Design the "forward" key for the head of a toy robot, for the fingers of five-year-olds. It must show its direction by shape alone.

Heights are from the top of the rubber dome under the key, on the key's centre line, with the key at rest. Free, the dome stands 0.15 mm higher, so it holds the key up against its stop.
- The dome is 4.2 mm across on top, returns the key, and allows 1.3 mm of travel, straight down.
- The key runs in a sleeve shaped as a rounded arrowhead that points forward: 7.8 mm long, 8.6 mm wide at its lower end, and 0.6° a side narrower going up.
- The sleeve's lower end is at 2.8 mm. The key must not come out upward past it.
- The panel's surface is at 17 mm and rises toward the front at 22°. The key's top may stand at most 2 mm above it.
- The next key begins 6.7 mm behind the centre line.

One a robot, 100,000 a year.

The key is a tall, hollow arrowhead in ABS, 7.4 × 8.2 mm at its foot, which leaves 0.2 mm all round in the sleeve. It narrows upward at 0.6°, like the sleeve, so the gap stays even and the piece leaves its mould.

The top follows the panel's 22° slope and stands 1.4 mm above it; at full travel it is almost flush. Its edge is rounded 0.5 mm.

A flange at the foot, 1.1 mm thick and 0.9 mm wider all round, stops under the sleeve. To the rear it reaches 4.4 mm, clear of the next key.

A solid key 18 mm tall would sink and cool slowly, so it is cored out from below to walls of about 1.1 mm, with 1.5 mm under the top. That leaves nothing over the dome. A web, 1.3 mm thick at its foot, therefore crosses the hollow and reaches 1.7 mm below the flange, where its foot presses on the middle of the dome. Its draft thickens it to 1.7 mm under the top, more than the top's own 1.5 mm, so a shallow sink mark can show along the top; a matt texture there makes it less visible.

The part in build123d (millimetres):

```python
"""Forward key, drawn in its place in the robot: z is the height over the floor, and the front is toward -y.
The dome's top, from which the brief counts, is at z = 96.2; the key's centre line is at x = 0, y = -4.6."""

from math import radians, tan
from build123d import *

FINE_DRAFT = 0.7  # on ribs, bosses and bores
PANEL_CENTRE = (0, 7, 108.4)
PANEL_SLOPE = 0.41
KEYS = {"forward": (0, -4.6, -90), "back": (0, 18.6, 90), "left": (12.2, 7, 0), "right": (-12.2, 7, 180), "confirm": (0, 7, None), "action": (12.2, 18.6, None), "cancel": (-12.2, 18.6, None)}
KEY_FLANGE = (97.9, 99)
KEY_DRAFT = 0.6
KEY_RIB = (1.2, 2.7)  # clocks a round key: width, height
KEY_RISE = 1.4
DOME_TOP = 96.2


def slab(x, y, z, tip=None, draft=FINE_DRAFT):
    """A block between the given limits; with tip ("+Z", "-Y", ...) it is a rib that has this size at that end and grows toward its root."""
    x, y, z = sorted(x), sorted(y), sorted(z)
    if tip is None:
        return Solid.make_box(x[1] - x[0], y[1] - y[0], z[1] - z[0], Plane(origin=(x[0], y[0], z[0])))
    k = "XYZ".index(tip[1])
    levels, u, v = ((x, y, z)[(k + i) % 3] for i in range(3))
    wires = []
    for level, more in zip(levels[:: 1 if tip[0] == "-" else -1], (0, (levels[1] - levels[0]) * tan(radians(draft)))):
        corners = [(level, u[0] - more, v[0] - more), (level, u[1] + more, v[0] - more), (level, u[1] + more, v[1] + more), (level, u[0] - more, v[1] + more)]
        wires.append(Wire.make_polygon([c[-k:] + c[:-k] for c in corners]))
    faces = [Face(wire) for wire in wires] + [Face(Wire.make_polygon([a @ 0, a @ 1, b @ 1, b @ 0])) for a, b in zip(*(wire.edges() for wire in wires))]
    return Solid(Shell(faces))


def panel_plane(lift=0):
    return Plane(origin=Vector(PANEL_CENTRE) + (0, 0, lift), x_dir=(1, 0, 0), z_dir=(0, PANEL_SLOPE, 1))


def panel_z(y, lift=0):
    return PANEL_CENTRE[2] + lift - PANEL_SLOPE * (y - PANEL_CENTRE[1])


def key_radius(name):
    return 4 if name == "confirm" else 3.2


def key_rib(name, grow=0):
    """The rib on the front of a round key, or its slot in the sleeve: the key goes in one way only."""
    x, y, _ = KEYS[name]
    half, edge = KEY_RIB[0] / 2 + grow, y - key_radius(name)
    return slab((x - half, x + half), (edge - 0.75 - 4 * grow, edge + 0.5), (KEY_FLANGE[1] - 0.3, KEY_FLANGE[1] + KEY_RIB[1] + grow), "+Z")


def key_outline(name, grow=0):
    """A rounded arrowhead that points the way, or a disc."""
    x, y, turn = KEYS[name]
    with BuildSketch() as outline:
        with Locations(Location((x, y), turn or 0)):
            if turn is None:
                Circle(key_radius(name) + grow)
            else:
                Polygon((-2.2, -2.8), (0, -2.8), (2.6, 0), (0, 2.8), (-2.2, 2.8), align=None)
        if turn is not None:
            offset(amount=1.3 + grow)
    return outline.sketch


name = "forward"

x, y, turn = KEYS[name]
low, high = KEY_FLANGE
reach = panel_z(y, 5) - low
with BuildPart() as hollow:
    extrude(Plane.XY.offset(low) * key_outline(name, -1.1), amount=reach, taper=KEY_DRAFT)
    split(bisect_by=panel_plane(KEY_RISE - 1.5), keep=Keep.BOTTOM)
with BuildPart() as key:
    extrude(Plane.XY.offset(high) * key_outline(name), amount=reach, taper=KEY_DRAFT)
    split(bisect_by=panel_plane(KEY_RISE), keep=Keep.BOTTOM)
    fillet(key.faces().sort_by(Axis(PANEL_CENTRE, (0, PANEL_SLOPE, 1)))[-1].edges(), 0.5)
    extrude(Plane.XY.offset(low) * key_outline(name, 0.9), amount=high - low)
    if turn is None:
        add(key_rib(name))
    add(hollow.part, mode=Mode.SUBTRACT)
    with BuildPart():  # a web, whose foot stands on the mat's dome
        half = 2.95 if turn is not None else key_radius(name) - 0.7
        add(Location((x, y), turn or 0) * slab((-half, half), (-0.65, 0.65), (DOME_TOP, panel_z(y, 3)), "-Z", KEY_DRAFT))
        split(bisect_by=panel_plane(KEY_RISE - 0.8), keep=Keep.BOTTOM)

result = key.part
```
